Bench dogs are loose metal stops that stand in slots through a workbench top. Each needs something to hold it at whatever height it is set. Two per bench, 3,000 a year.

The dog weighs about 0.1 kg and is 19 mm thick in a 20 mm slot. One side has a recess 10.5 wide and 7 deep. Its straight part starts 28 below the working face, under a round upper end, and runs 97 down to the dog's foot, where it is open. An M3 thread lies in its floor, 34 below the working face.

The dog is dropped in from above and pushed up from below by a finger, thousands of times. It must not sink under its own weight or a knock, yet must move easily by hand. Sawdust and damp are normal.

About 10 N against the slot's wall is enough: with friction on both sides it holds several times the dog's 1 N weight, and a finger still overcomes it.

A leaf of 301 stainless spring steel does this without rusting. It is cut from 0.8 mm strip, 10 wide, then bent and tumbled. An 18 mm foot lies on the recess floor and has a 3.2 mm hole for an M3 screw. From there a 41 mm arm rises at 10° to a rounded crest that rubs on the wall.

The shape is drawn as it sits. Made 4.5° more open, the arm is pressed back 3.2 mm. At 3.5 N/mm that gives 11 N, and about 430 MPa at the bend, low for spring-hard strip.

The foot is at the upper end, so the free tip goes into the slot first. Its last 14 mm turn back towards the floor and can't catch on the slot's edge.

The part in FreeCAD (millimetres):

```python
"""Dog spring. As it sits in the dog hole; free, its arm stands further out.

Drawn upside down: z = 0 is the foot's upper end, 28 below the working face,
and +z runs down the dog. The recess floor is x = 0.
"""

import math

import FreeCAD as App
import Part
from FreeCAD import Vector

LEAF_W = 10
LEAF_T = 0.8
LEAF_R = 3.5
LEAF_HOLE_D = 3.2
LEAF_FOOT, LEAF_ARM, LEAF_TIP, LEAF_RISE, LEAF_DIP = 18, 41, 14, 10, 29
LEAF_HOLE_Z = LEAF_FOOT / 3


def along(start, length, lean):
    """The point this far from start, leaning from +Z towards +X."""
    a = math.radians(lean)
    return (start[0] + length * math.sin(a), start[1] + length * math.cos(a))


def beside(spot, before, after):
    """Back and front corners of the leaf where its lean changes."""
    half = LEAF_T / 2 / math.cos(math.radians(after - before) / 2)
    lean = (before + after) / 2
    return along(spot, half, lean - 90), along(spot, half, lean + 90)


foot = (LEAF_T / 2, 0)
knee = (LEAF_T / 2, LEAF_FOOT)
crest = along(knee, LEAF_ARM, LEAF_RISE)
tip = along(crest, LEAF_TIP, -LEAF_DIP)

foot_back, foot_front = beside(foot, 0, 0)
knee_back, knee_front = beside(knee, 0, LEAF_RISE)
crest_back, crest_front = beside(crest, LEAF_RISE, -LEAF_DIP)
tip_back, tip_front = beside(tip, -LEAF_DIP, -LEAF_DIP)

outline = Part.makePolygon([
    Vector(x, -LEAF_W / 2, z)
    for x, z in (
        foot_back, knee_back, crest_back, tip_back,
        tip_front, crest_front, knee_front, foot_front, foot_back,
    )
])
spring = Part.Face(outline).extrude(Vector(0, LEAF_W, 0))

# Each bend has LEAF_R inside and one leaf thickness more outside
for (x, z), radius in (
    (knee_front, LEAF_R),
    (knee_back, LEAF_R + LEAF_T),
    (crest_back, LEAF_R),
    (crest_front, LEAF_R + LEAF_T),
):
    corner = Vector(x, 0, z)
    edge = min(
        spring.Edges,
        key=lambda e: e.CenterOfMass.distanceToPoint(corner),
    )
    spring = spring.makeFillet(radius, [edge])

hole = Part.makeCylinder(
    LEAF_HOLE_D / 2, LEAF_T, Vector(0, 0, LEAF_HOLE_Z), Vector(1, 0, 0)
)

result = spring.cut(hole)
Part.show(result)
```
